In each pole of a 400 A breaker the line terminal is a copper strip bent back on itself like a hairpin. The fixed contact sits on its upper leg. The current has to go round the bend, because its field helps to throw the contacts open in a short circuit. The upper leg needs support against the moving contact's blow.

- Datum: the lower leg's top face, z = 0; x = 0 where the bend begins, counted away from it.
- A steel plate under the upper leg leaves a gap of 4 mm. The strip is 36 mm wide, and the upper leg is 28 mm long.
- The contact's centre is at x = 8.
- Two M4 screws come up through the lower leg at x = 7 and 19, on the centre line, and stand out 1.5 mm. They are fitted after this part.
- Contact force 29 N, plus the closing blow; arcs burn close by.
- 6,000 a year.

This piece must carry a blow without carrying current. A metal block would bridge the two legs, the current would skip the bend, and the force that opens the contacts would be lost. It is cut from glass-polyester laminate, which insulates, takes pressure and stands up to nearby arcs.

At 4 mm thick it fills the gap, so the upper leg cannot flex when the contact strikes. It is as wide as the strip, 36 mm, and 25.8 mm long, which supports the leg on all sides of the contact. The steady 29 N spread over its roughly 830 mm² are negligible; the blow is what it is there for.

A slot 4.5 mm wide runs in from the end away from the bend and makes it a fork. Both screw tips stand in this slot. They come up after the piece has been slid in from the side, and then hold it: the slot's sides stop it sideways, its closed end stops it from backing out, and the bend blocks the other way. A flat outline like this needs only routing from sheet, with a 4 mm cutter for the slot. A laser would char the edges, and char conducts.

The model, in build123d:

```python
"""Contact rest. Fills the loop under the flux plate and takes the closing blow. The screws' ends lie in its fork.
The bend begins at x = -44 here, and the brief's x counts from there toward -x. z = 0 is the lower leg's top face, as in the brief."""

from build123d import *

CLEAR_M4 = 4.5
PLAY = 0.2  # of pins and plates that move on cut or moulded faces
RAIL_TOP = 30
BUS_TOP = 59
PAN_T = 2.5
LINER_T = 0.5
MAIN_Z = RAIL_TOP + PAN_T + LINER_T
CASE_FLOOR = 10
BAR_TOP = BUS_TOP - MAIN_Z
LINE_X = (-124, -44)
LINE_W = 36
LINE_T = 4
LINE_TIP_X = -72
LINE_UNDER = BAR_TOP - LINE_T
LINE_SCREW_X = (-63, -51)
FLUX_X, FLUX_T = (LINE_TIP_X, LINE_X[1] - PLAY), 4
LOOP_REST_X, LOOP_REST_T = (-70, FLUX_X[1]), LINE_UNDER - FLUX_T - LINE_T - CASE_FLOOR
CUT = Mode.SUBTRACT


def patch(z, xs, width, ys=(0,), radius=0):
    """Level rectangles from xs[0] to xs[1], one about each y."""
    with BuildSketch(Plane.XY.offset(z)) as sketch:
        with Locations(*[(sum(xs) / 2, y) for y in ys]):
            if radius:
                RectangleRounded(abs(xs[1] - xs[0]), width, radius)
            else:
                Rectangle(abs(xs[1] - xs[0]), width)
    return sketch.sketch


with BuildPart() as rest:
    extrude(patch(0, LOOP_REST_X, LINE_W, radius=FLUX_T / 2), LOOP_REST_T)
    with BuildSketch():
        SlotCenterPoint((LOOP_REST_X[0], 0), (LINE_SCREW_X[1], 0), CLEAR_M4)
    extrude(amount=LOOP_REST_T, mode=CUT)

result = rest.part
```
